This case holds the left geared drive of a toy rover on carpet: 100,000 yearly.

Datum: floor, midway between axles; x forward, y left, z up, in mm. Pairs are (x,z).

Motor: 25×20.1×15.1, flats level, 6.1 bosses, front face x −9.5, axis y 12, z 27, 10 mm worm aft; two terminals, 3 long, at the forward end, y 5.4 and 18.6. Wheel shafts, 2.5: (±24,13), up to 93 N each. Pins, 2: (0,13), (±12,13), (−18,19.5), (−26.2,21.7); the last two carry worm wheel and clutch, 11 and 12.7 across. Slotted sensor, 5.5×2.6×4.8, straddles a 10.8 disc on (−18,19.5), y 3.6–4.6; fitted last.

Cover at y 22.8: dowels, 2.4, (−36.2,17), (28,22.3); screws, 2.2, (−33,8.3), (31.7,8.2), (21.5,22.3), (−31,29.3).

Chassis floor: z 5.1. Chassis posts for 2.2 screws: tops z 22.5, x −37 and 29, y 14.3. Battery bay: up to y 17.3, z 17, x −10.3 to 41.3. The opposite case begins at y 0. Eleven leads, up to 0.9 thick, run aft between the two cases, z 32 to 34.6, and are to be held down there. Hold down a switch, top z 10.1, 8.5 long, at x −25.5, y 13.6.

The battery bay decides the shape. Beside it only 5.5 mm is left up to the cover, so the wheel gears lie in a shallow tray from y 17.6 to 22.8. Above and behind the bay a deep tub reaches in to y 0.4 and takes motor, worm, worm wheel and clutch.

ABS is moulded with 1.2 mm walls in the tub. The rooms, saddles and bores for motor and gears open toward the cover, so one core forms them and the gear centres stay true to each other. The pins press into blind seats of 1.97 mm. A wheel shaft's 93 N bears on about 2.5 × 1.4 mm, or 27 MPa, which ABS should stand for a moment at rest; this is to be tested.

The front dowel's hole is a slot 0.4 mm longer along x, so case and cover may shrink differently. The sensor drops in from outside, through a niche above the disc, after the cover is on. Two forked lugs take the chassis screws, and two feet hold the switch down.

The part in build123d (millimetres):

```python
"""Left gear case."""

from functools import cache
from math import acos, atan2, cos, hypot, radians, sin, tan
from build123d import *

RIB = 1.0
DRAFT = 0.6  # walls, bosses and ribs inside
SHUT_OFF = 3.5  # the lean of faces on which a mould's halves shut
THIN_CORNER_R = 0.6
FOOT_R = 0.5  # fillet at the foot of a boss, or of a wall with little room beside it
GATE_ROOM = 0.6  # for what a mould's gate leaves standing
LEAD_IN = 0.3  # chamfer at the mouths of bores, seats and slots
SCREW_D = 2.2
PILOT_D = 1.8
CLEAR_D = 2.4
BOSS_D = 4.5
WHEEL_D = 26
WHEELBASE = 48
AXLE_X, AXLE_Z = WHEELBASE / 2, WHEEL_D / 2
BELLY_Z = 3.5
FLOOR_Z = BELLY_Z + 1.6
MODULE = 0.5
WORM_WHEEL_TEETH = 20
FIRST_PINION_TEETH = 10
CLUTCH_PINION_TEETH = 12
GEAR_TEETH = 24
WORM_PITCH_D = 5
WORM_L = 10
WORM_X = -11.5
PIN_D = 2
SHAFT_END_D = 2.5
AXLE_PLAY = 0.1
PRESS_D = PIN_D - 0.03
MOTOR_X, MOTOR_Y, MOTOR_Z = -9.5, 12, 27  # the can's front face
IDLER_X = [k * MODULE * GEAR_TEETH for k in (-1, 0, 1)]
WORM_WHEEL_AT = (-18, MOTOR_Z - (WORM_PITCH_D + MODULE * WORM_WHEEL_TEETH) / 2)


def meeting(a, ra, b, rb):
    """The point to the left of the line from a to b that lies ra from a and rb from b."""
    span = hypot(b[0] - a[0], b[1] - a[1])
    angle = atan2(b[1] - a[1], b[0] - a[0]) + acos((ra ** 2 + span ** 2 - rb ** 2) / (2 * ra * span))
    return a[0] + ra * cos(angle), a[1] + ra * sin(angle)


CLUTCH_AT = meeting((-AXLE_X, AXLE_Z), MODULE * (GEAR_TEETH + CLUTCH_PINION_TEETH) / 2, WORM_WHEEL_AT, MODULE * (GEAR_TEETH + FIRST_PINION_TEETH) / 2)
CASE_Y = 0.4
CASE_WALL = 1.2
CASE_RIB = 1.15
LEG_OUT_Y = 17.6
LEG_IN_Y = 19
RIM_Y = 22.8
FLOAT = 0.15
CASE_OUTLINE = ((-39.4, FLOOR_Z), (34.8, FLOOR_Z), (34.8, 25.5), (17, 25.5), (17, 36), (-11, 36), (-14.5, 32.5), (-33.4, 32.5), (-39.4, 26))
MOTOR_ROOM, WORM_ROOM = (-9.8, 15.8, 19.2, 34.8), (-26, -11, 19.5, 31)
TUBS = ((CLUTCH_AT, 13.5), (WORM_WHEEL_AT, 12))  # place and diameter
COVER_SCREWS = ((-33, 8.3), (31.7, 8.2), (21.5, 22.3), (-31, 29.3))
DOWELS, DOWEL_D, DOWEL_L, DOWEL_PLAY = ((-36.2, 17), (28, 22.3)), 2.4, 3.4, 0.12  # they place the cover before it meets a pin
SLOT_STRETCH = 0.4  # the front dowel's hole and the cover's seats for the idlers' pins are slots along x, so case and cover may shrink differently
AXLE_BOSS_H = 0.4
DRIVE_SCREWS, LUG_Z, LUG_T, LUG_CHEEK_Z, GUSSET_Y = ((-37, 14.3), (29, 14.3)), 22.5, 2, (18, 25.2), 5
BACK_PAD = (-7, 13, 28.6, 31.4)  # where the two cases lean on each other
DUCT_Z, DUCT_HOOKS, DUCT_HOOK_L, DUCT_SLIT = 31.7, (-8, 3, 14), 3, 1.1  # a V between the cases carries the leads, under three pairs of hooks
AXLE_HUB_D = 5.2
WORM_WHEEL_Y = (4.2, 6.6, 10.4, 13.6, 18.5)  # hub's end, disc's shoulder, the wheel's two faces, pinion's end
DISC_Y = WORM_WHEEL_Y[0] - GATE_ROOM  # the encoder disc runs against the case's boss; the hub's end, with its mould's gate, lies sunk in the disc's bore
WORM_BOSS_D = 5.2
DISC_D = 10.8
DISC_T = 1
CLUTCH_Y = (7.5, 9.5, 15.6, 18.4, 19.3)  # sleeve's end, spring's two seats, the flange's two faces
LONG_PIN = 20
PIN_END_Y = RIM_Y + 1
IDLER_PIN_Y = LEG_OUT_Y + RIB
IDLER_BOSS_H = 1.2
LONG_PINS = ((WORM_WHEEL_AT, PIN_END_Y - 2.5), (CLUTCH_AT, PIN_END_Y))  # place and outer end
GATE_L = 5.5
GATE_W = 2.6
GATE_Z = WORM_WHEEL_AT[1] + 3.5
NICHE_W, NICHE_Z = 6.4, WORM_WHEEL_AT[1] + DISC_D / 2 + 0.5  # the light gate goes in from outside, through this niche's floor
SWITCH_AT = (-25.5, 13.6)
SWITCH_Z = FLOOR_Z + 1.5
MOTOR_D = 20.1
MOTOR_L = 25
MOTOR_CAP = 5
MOTOR_TAB_X = 6.6
MOTOR_BOSS_D = 6.1
SWITCH_L = 8.5
SWITCH_H = 3.5
SIDES = (1, -1)


def level(z):
    return Plane.XY.offset(z)


def upright(y):
    """A side view's plane (x, z) at y; it faces -y."""
    return Plane.XZ.offset(-y)


def polygon(plane, points, radius=0):
    clockwise = sum(a[0] * b[1] - a[1] * b[0] for a, b in zip(points, (*points[1:], points[0]))) < 0
    with BuildSketch(plane) as sketch:
        Polygon(*(points[::-1] if clockwise else points), align=None)
        if radius:
            fillet(sketch.vertices(), radius)
    return sketch.sketch


def oblong(plane, x0, x1, y0, y1, radius=0):
    return polygon(plane, ((x0, y0), (x1, y0), (x1, y1), (x0, y1)), radius)


def discs(plane, centres, diameter, stretch=0):
    """Circles, or slots that are longer by stretch along x."""
    with BuildSketch(plane) as sketch:
        with Locations(*centres):
            if stretch:
                SlotCenterToCenter(stretch, diameter)
            else:
                Circle(diameter / 2)
    return sketch.sketch


def lead_in(plane, centres, diameter, way=1, size=LEAD_IN, mode=Mode.SUBTRACT, stretch=0):
    """Chamfers the mouths of bores that run from the plane along its normal (way 1) or against it."""
    extrude(discs(plane, centres, diameter + 2 * size, stretch), way * size, taper=45, mode=mode)


def footed(form, plane, radius):
    """What stands of the form on the plane, with a fillet round its foot."""
    with BuildPart() as foot:
        add(form)
        extrude(oblong(plane, -100, 100, -100, 100), -50)
        floor = foot.faces().filter_by(plane).sort_by_distance(plane.from_local_coords((99, 99, 0)))[0]
        fillet([edge for wire in floor.inner_wires() for edge in wire.edges()], radius)
        split(bisect_by=plane)
    return foot.part


def brick(x0, x1, y0, y1, z0, z1):
    return Solid.make_box(x1 - x0, abs(y1 - y0), z1 - z0, Plane((x0, min(y0, y1), z0)))


def facet_plane(corners, inside):
    """The plane through three corners, facing away from a point inside; its x runs from the first corner to the second."""
    a, b, c = map(Vector, corners)
    normal = (b - a).cross(c - a).normalized()
    return Plane(a, x_dir=b - a, z_dir=normal if normal.dot(a - Vector(inside)) > 0 else -normal)


AXLES = [(-AXLE_X, AXLE_Z), (AXLE_X, AXLE_Z)]
IDLERS = [(x, AXLE_Z) for x in IDLER_X]
CASE_FLOOR_Y = CASE_Y + CASE_WALL
DUCT_FLANK = Plane((0, CASE_Y, DUCT_Z), z_dir=(0, -1, 1))  # one side of the leads' duct
NICHE_FOOT = Plane((0, DISC_Y + DISC_T, NICHE_Z), z_dir=(0, -tan(radians(SHUT_OFF)), 1))  # under the niche's floor, in whose slot the mould shuts


@cache
def tub():
    """The deep part of the case, round clutch, worm wheel, worm and motor."""
    outer_r = THIN_CORNER_R + CASE_WALL
    with BuildPart() as form:
        with BuildSketch(upright(RIM_Y)) as outline:
            for centre, diameter in TUBS:
                add(discs(Plane.XY, [centre], diameter + 2 * CASE_WALL))
            for x0, x1, z0, z1 in (WORM_ROOM, MOTOR_ROOM):
                add(oblong(Plane.XY, x0 - CASE_WALL, x1 + CASE_WALL, z0 - CASE_WALL, z1 + CASE_WALL))
            corners = outline.vertices()
            outward = corners.filter_by(lambda v: v.X > 0 or v.Y > WORM_ROOM[3] and (v.X < WORM_ROOM[0] or v.Y > MOTOR_ROOM[3]))
            fillet(outward, outer_r)
            fillet([outline.vertices().sort_by_distance(v)[0] for v in corners - outward], THIN_CORNER_R)
        extrude(amount=RIM_Y - CASE_Y, taper=DRAFT)
        fillet(form.edges().group_by(Axis.Y)[0], outer_r - 0.3)
        split(bisect_by=DUCT_FLANK, keep=Keep.BOTTOM)
    return form.part


def tub_room():
    rim, depth = upright(RIM_Y), RIM_Y - CASE_FLOOR_Y
    with BuildPart() as room:
        for centre, diameter in TUBS:
            extrude(discs(rim, [centre], diameter), depth, taper=0.8)
        extrude(oblong(rim, *WORM_ROOM, THIN_CORNER_R + 0.3), depth, taper=DRAFT)
        fillet(room.edges().group_by(Axis.Y)[0], THIN_CORNER_R)
        with BuildPart() as motor:
            extrude(oblong(rim, *MOTOR_ROOM), depth, taper=DRAFT)
            split(bisect_by=DUCT_FLANK.offset(-CASE_RIB), keep=Keep.BOTTOM)
            fillet(motor.edges().filter_by(lambda e: e.center().Y < LEG_IN_Y), THIN_CORNER_R)
    return room.part


def gate_niche():
    """A niche in the case's back, and the slot in its floor through which the light gate is pushed down over the disc."""
    x, floor, slot, back = WORM_WHEEL_AT[0], NICHE_Z + CASE_RIB, GATE_W / 2 + 0.06, CASE_FLOOR_Y + GATE_L + 0.1
    half = ((slot, NICHE_Z - 1), (slot, floor - LEAD_IN), (slot + LEAD_IN, floor), (slot + LEAD_IN, floor + 1))
    with BuildPart() as niche:
        extrude(oblong(upright(back), x - NICHE_W / 2, x + NICHE_W / 2, floor, CASE_OUTLINE[4][1]), back, taper=-0.5)
        fillet(niche.edges().filter_by(lambda e: e.center().Y > CASE_Y and e.center().Z < DUCT_Z), THIN_CORNER_R)
        extrude(polygon(upright(back), [*[(x + u, z) for u, z in half], *[(x - u, z) for u, z in half[::-1]]]), back, taper=-0.5)
        split(bisect_by=NICHE_FOOT)
    return niche.part


def saddle(x, length, terminal=False):
    """The seat of one of the motor's bosses. In the outer wall it has a slot for the inner terminal, and leans all round, where the mould shuts."""
    r, lean, depth, mouth = MOTOR_BOSS_D / 2 + 0.05, tan(radians(SHUT_OFF)), MOTOR_TAB_X + 0.8, LEG_IN_Y - MOTOR_Y
    flank = ((0, r), (mouth - 1, r + (mouth - 1) * lean), (mouth, r + 0.7), (RIM_Y - MOTOR_Y, r + 0.7 + (RIM_Y - LEG_IN_Y) * lean))
    with BuildPart() as seat:
        with BuildSketch(Plane.YZ.offset(x)) as section, Locations((MOTOR_Y, MOTOR_Z)):
            Circle(r)
            Polygon(*[(y, -z) for y, z in flank], *flank[::-1], align=None)
            if terminal:
                Polygon((0, -1.15 - depth * lean), (0, 1.15 + depth * lean), (-depth, 1.15), (-depth, -1.15), align=None)
                fillet(section.vertices().group_by(Axis.X)[0], 0.9)
        extrude(amount=2 * length if terminal else length)
        if terminal:
            split(bisect_by=Plane((x + length, MOTOR_Y - depth, 0), z_dir=(-1, lean, 0)))
    return seat.part


@cache
def case_room():
    leg_floor = Plane(upright(LEG_IN_Y).origin, x_dir=(1, 0, 0), z_dir=(0, 1, 0))
    with BuildPart() as bosses:
        with BuildSketch(upright(LEG_IN_Y)):
            with Locations(*COVER_SCREWS, DOWELS[0]):
                Circle(BOSS_D / 2)
            with Locations(DOWELS[1]):
                SlotCenterToCenter(SLOT_STRETCH, BOSS_D)
            with Locations(COVER_SCREWS[1]):  # this boss fills its corner
                Rectangle(BOSS_D / 2, BOSS_D / 2, align=(Align.MIN, Align.MAX))
        extrude(amount=LEG_IN_Y - RIM_Y, taper=DRAFT)
    with BuildPart() as room:
        with BuildSketch(upright(RIM_Y)) as outline:
            Polygon(*CASE_OUTLINE, align=None)
            offset(amount=-CASE_RIB, kind=Kind.INTERSECTION)
            fillet(outline.vertices(), THIN_CORNER_R + 0.1)
        extrude(amount=RIM_Y - LEG_IN_Y, taper=DRAFT)
        fillet(room.edges().group_by(Axis.Y)[0], THIN_CORNER_R)
        add(footed(bosses.part, leg_floor, FOOT_R), mode=Mode.SUBTRACT)
        extrude(discs(upright(LEG_IN_Y), AXLES, AXLE_HUB_D), -AXLE_BOSS_H, mode=Mode.SUBTRACT)
        add(tub_room())
        add(saddle(WORM_ROOM[1] - 0.4, MOTOR_ROOM[0] - WORM_ROOM[1] + 0.8))
        add(saddle(MOTOR_ROOM[1] - 0.7, CASE_WALL + 0.7, terminal=True))
        extrude(discs(upright(RIM_Y), COVER_SCREWS, PILOT_D + 0.05), RIM_Y - LEG_OUT_Y, taper=DRAFT)
        extrude(discs(upright(LEG_IN_Y), IDLERS, BOSS_D), -IDLER_BOSS_H, mode=Mode.SUBTRACT)
        for centres, diameter, mouth, foot in ((AXLES, SHAFT_END_D + AXLE_PLAY, LEG_IN_Y + AXLE_BOSS_H, LEG_OUT_Y), (IDLERS, PRESS_D, LEG_IN_Y + IDLER_BOSS_H, IDLER_PIN_Y)):
            extrude(discs(upright(mouth), centres, diameter), mouth - foot)
            lead_in(upright(mouth), centres, diameter, mode=Mode.ADD)
        for centre, stretch in zip(DOWELS, (0, SLOT_STRETCH)):
            extrude(discs(upright(RIM_Y), [centre], DOWEL_D + DOWEL_PLAY, stretch), DOWEL_L + 0.3)
            lead_in(upright(RIM_Y), [centre], DOWEL_D + DOWEL_PLAY, mode=Mode.ADD, stretch=stretch)
    return room.part


def gear_case(switch_feet):
    x = WORM_WHEEL_AT[0]
    with BuildPart() as case:
        extrude(polygon(upright(RIM_Y), CASE_OUTLINE), RIM_Y - LEG_OUT_Y, taper=DRAFT)
        fillet(case.edges().group_by(Axis.Y)[0].sort_by(Axis.Z)[0], THIN_CORNER_R + CASE_WALL)
        add(footed(tub(), upright(LEG_OUT_Y), FOOT_R) & brick(-50, MOTOR_ROOM[1], 0, RIM_Y, 0, WORM_ROOM[3]))
        add(tub())
        for centre, diameter in ((AXLES[0], SHAFT_END_D + AXLE_PLAY), (COVER_SCREWS[3], PILOT_D + 0.05)):  # two holes come out at the tub's foot
            extrude(discs(upright(LEG_OUT_Y), [centre], diameter), LEG_OUT_Y, taper=-DRAFT, mode=Mode.SUBTRACT)
        for (screw_x, screw_y), (x0, x1) in zip(DRIVE_SCREWS, ((-2.3, 3.6), (-2.7, 2.7))):  # forked lugs for the screws into the chassis
            with BuildPart():
                extrude(oblong(upright(screw_y), screw_x + x0, screw_x + x1, LUG_Z, LUG_Z + LUG_T), 3, taper=DRAFT)
                extrude(oblong(upright(screw_y), screw_x + x0, screw_x + x1, LUG_Z, LUG_Z + LUG_T), screw_y - LEG_OUT_Y, taper=-DRAFT)
                with BuildSketch(level(LUG_Z)), Locations((screw_x, screw_y)):
                    Circle(SCREW_D / 2 + 0.025)
                    Polygon((-SCREW_D / 2 - 0.025, 0), (-CLEAR_D / 2, -3), (CLEAR_D / 2, -3), (SCREW_D / 2 + 0.025, 0), align=None)
                extrude(amount=2 * LUG_T, both=True, mode=Mode.SUBTRACT)
        for s in SIDES:  # cheeks stiffen the front lug; the rear one leans on the tub
            cheek = DRIVE_SCREWS[1][0] + s * (BOSS_D / 2 + 0.3)
            extrude(oblong(upright(LEG_OUT_Y), cheek, cheek + s * CASE_WALL, *LUG_CHEEK_Z), LEG_OUT_Y - DRIVE_SCREWS[1][1] + 2.5, taper=DRAFT)
        x0, x1, (z0, z1), web = MOTOR_ROOM[1], DRIVE_SCREWS[1][0] - BOSS_D / 2 - 0.8, LUG_CHEEK_Z, CASE_WALL + 0.3
        with BuildPart():  # a box ties that lug to the motor's tub, and runs out on it in a gusset
            for side in ((x0, x1, z0, z0 + web), (x0, x1, z1 - web, z1), (x0, x0 + 2 * web, z0, z1)):
                extrude(oblong(upright(LEG_OUT_Y), *side), LEG_OUT_Y - GUSSET_Y, taper=DRAFT)
            split(bisect_by=facet_plane(((x0, GUSSET_Y, 0), (x1, DRIVE_SCREWS[1][1] - 2.5, 0), (x0, GUSSET_Y, 1)), (x0, RIM_Y, 0)), keep=Keep.BOTTOM)
        extrude(oblong(upright(CASE_Y), *BACK_PAD), CASE_Y - 0.05, taper=5)
        for hook in DUCT_HOOKS:
            roof = MOTOR_ROOM[3] + CASE_WALL - 0.25
            extrude(oblong(upright(5), hook - DUCT_HOOK_L / 2, hook + DUCT_HOOK_L / 2, roof - RIB - 0.1, roof), 5 - DUCT_SLIT / 2, taper=DRAFT)
        if switch_feet:  # they hold the power switch down in its pocket
            for foot in (SWITCH_AT[0] + s * (SWITCH_L / 2 - 0.6) for s in SIDES):
                extrude(oblong(upright(LEG_OUT_Y), foot - CASE_WALL / 2, foot + CASE_WALL / 2, SWITCH_Z + SWITCH_H, 15), LEG_OUT_Y - SWITCH_AT[1] + 1, taper=DRAFT)
        add(case_room(), mode=Mode.SUBTRACT)
        for (centre, pin_end), end, boss in zip(LONG_PINS, (DISC_Y, CLUTCH_Y[0]), (WORM_BOSS_D, BOSS_D)):
            extrude(discs(upright(CASE_FLOOR_Y), [centre], boss), CASE_FLOOR_Y - end + FLOAT, taper=DRAFT)
            extrude(discs(upright(pin_end - LONG_PIN), [centre], PRESS_D), -end, mode=Mode.SUBTRACT)
            lead_in(upright(end - FLOAT), [centre], PRESS_D)
        extrude(oblong(upright(CASE_FLOOR_Y), x - GATE_W / 2 - CASE_WALL, x + GATE_W / 2 + CASE_WALL, WORM_WHEEL_AT[1] + BOSS_D / 2 - 0.5, NICHE_Z + 0.5), -1.2)  # the light gate's seat
        extrude(oblong(upright(CASE_FLOOR_Y), x - GATE_W / 2 - 0.06, x + GATE_W / 2 + 0.06, GATE_Z, NICHE_Z + 0.5), -1.2, mode=Mode.SUBTRACT)
        wide = NICHE_W / 2 + CASE_RIB
        with BuildPart():  # the niche's walls
            extrude(oblong(upright(CASE_FLOOR_Y), x - wide, x + wide, NICHE_Z - 1, WORM_ROOM[3] + 0.4), -GATE_L - 0.1 - CASE_RIB, taper=0.5)
            split(bisect_by=NICHE_FOOT)
        add(gate_niche(), mode=Mode.SUBTRACT)
        stop = WORM_X - WORM_L - 0.7
        extrude(oblong(upright(CASE_FLOOR_Y), stop - CASE_WALL - 0.2, stop, MOTOR_Z - 0.8, WORM_ROOM[3] + 0.5), CASE_FLOOR_Y - MOTOR_Y - 1, taper=DRAFT)  # behind the worm
        add(brick(MOTOR_X + 2, MOTOR_X + MOTOR_L - MOTOR_CAP - 1, CASE_FLOOR_Y, MOTOR_Y - MOTOR_D / 2, MOTOR_Z - RIB, MOTOR_Z + RIB))
    return case.part


@cache
def make_left_case():
    return gear_case(switch_feet=True)


result = make_left_case()
```
